A welding carriage of about 20 kg runs 1040 mm along this member. Datum: the near upright's inner face for x, its lower M10 screw for z.

- Near upright: M10 screws along x at z = 0 and 172.
- Far upright, behind: M10 at x = 1400, z = 0 and 172.
- Two size 20 rails in front, 1560 mm long from x = 40, at z = 17 and 153. M5 screws every 60 mm from x = 70. They must be parallel.
- Rack in front: six M8 screws from behind, z = 113, every 240 mm from x = 166.
- Hanger behind: M10 at x = 656 and 754, z = 0 and 62.
- M8 switches at x = 17 and 1365, z = 75; M6 rail stops at x = 31 and 1389, z = 39.

The wheel pushes up with 750 N, 121 mm in front of the rail seats and at z = -317. Weld spatter. 20 a year.

The wheel's push twists the member more than it bends it. A plate 200 mm high and 20 mm thick bends only about 0.015 mm. With 97 N m of twist at mid-span it lifts the wheel about 0.1 mm, and swings it about 0.35 mm forward, as the wheel bears 400 mm below the plate's middle. A box section would be stiffer, but a plate lets every screw pass straight through or thread into it. The air-loaded wheel follows the 0.1 mm, and 0.35 mm leaves its 6 mm tread well on the 17 mm wide electrode.

It is S235, laser cut to 1625 by 200 mm. Two seats, 20.5 mm wide and 2 mm deep, are milled in one set-up, and each rail is pushed against its seat's lower wall. That makes the rails parallel without measuring each one.

The holes are drilled and tapped in a jig. Two M10 threads in the end edge take the near upright. The plate runs on past the far upright. Hard chrome keeps spatter and rust off.

The part in FreeCAD (millimetres):

```python
"""Beam. The brief's datum lies at x = 20, z = 1225; y points forward, from the back face to the rails."""

import FreeCAD as App
import Part
from FreeCAD import Vector

X = Vector(1, 0, 0)
Y = Vector(0, 1, 0)
PITCH = {3: 0.5, 4: 0.7, 5: 0.8, 6: 1, 8: 1.25, 10: 1.5, 12: 1.75, 16: 2}
CLEAR = {4: 4.5, 5: 5.5, 6: 6.6, 8: 9, 10: 11, 12: 13.5}
PLATE_T, NEAR_X, FAR_X = 20, 20, 1410  # the beam begins at NEAR_X; the far upright's middle is at FAR_X + PLATE_T / 2
MID_X = (NEAR_X + PLATE_T + FAR_X) / 2
BEAM_T = 20
BEAM_Z = (1210, 1410)
BEAM_END = 1645
BEAM_BOLTS_Z = (1225, 1397)
RAIL_PITCH = 60
RUNNER_L = 77.5
BEAM_RAIL_Z = (1242, 1378)
BEAM_RAIL_X = 840
BEAM_RAIL_HOLES = 26
RAIL_GROOVE = (20.5, 2)  # milled seat of a beam rail, which is pushed against its lower wall
RAIL_WALLS_Z = [z - 10 for z in BEAM_RAIL_Z]
STOP = 20  # rail stops
RACK_BOLTS = [(186 + 240 * k, 1338) for k in range(6)]
BEAM_SWITCHES = [(37, 1300), (1385, 1300)]
CARRIAGE_RUNNERS_X, CARRIAGE_TRAVEL = (140, 360), (-40, 1000)
CARRIAGE_STOPS = [(CARRIAGE_RUNNERS_X[k] + CARRIAGE_TRAVEL[k] + way * (RUNNER_L + STOP) / 2, BEAM_RAIL_Z[0] + 22) for k, way in enumerate((-1, 1))]
HANGER_BOLTS = [(x, z) for x in (-49, 49) for z in (1225, 1287)]


def row(count, pitch, middle=0):
    return [middle + pitch * (k - (count - 1) / 2) for k in range(count)]


def block(xs, ys, zs):
    return Part.makeBox(xs[1] - xs[0], ys[1] - ys[0], zs[1] - zs[0], Vector(xs[0], ys[0], zs[0]))


def drilled(shape, points, way, d, depth):
    return shape.cut([Part.makeCylinder(d / 2, depth, Vector(*p), way) for p in points])


def tapped(shape, points, way, d, depth=None):
    """Blind threads, with the core hole three pitches deeper."""
    depth = depth or 2.5 * d + 1
    shape = drilled(shape, points, way, d, depth)
    return drilled(shape, points, way, round(d - PITCH[d] + 0.01, 1), depth + 3 * PITCH[d])


PLATES_X = (NEAR_X + PLATE_T / 2, FAR_X + PLATE_T / 2)

beam = block((NEAR_X, BEAM_END), (0, BEAM_T), BEAM_Z)
beam = beam.makeFillet(2, [e for e in beam.Edges if abs(e.BoundBox.YLength - BEAM_T) < 0.01])
for wall in RAIL_WALLS_Z:
    beam = beam.cut(block((NEAR_X, BEAM_END), (BEAM_T - RAIL_GROOVE[1], BEAM_T), (wall, wall + RAIL_GROOVE[0])))
beam = drilled(beam, [(x, 0, z) for x in row(BEAM_RAIL_HOLES, RAIL_PITCH, BEAM_RAIL_X) for z in BEAM_RAIL_Z], Y, 5, BEAM_T)
beam = drilled(beam, [(x, 0, z) for x, z in RACK_BOLTS], Y, CLEAR[8], BEAM_T)
beam = drilled(beam, [(PLATES_X[1], 0, z) for z in BEAM_BOLTS_Z] + [(MID_X + x, 0, z) for x, z in HANGER_BOLTS], Y, 10, BEAM_T)
beam = drilled(beam, [(x, 0, z) for x, z in BEAM_SWITCHES], Y, 8, BEAM_T)
beam = tapped(beam, [(x, BEAM_T, z) for x, z in CARRIAGE_STOPS], Vector(0, -1, 0), 6, 12)
beam = tapped(beam, [(NEAR_X, BEAM_T / 2, z) for z in BEAM_BOLTS_Z], X, 10)

result = beam
Part.show(result)
```
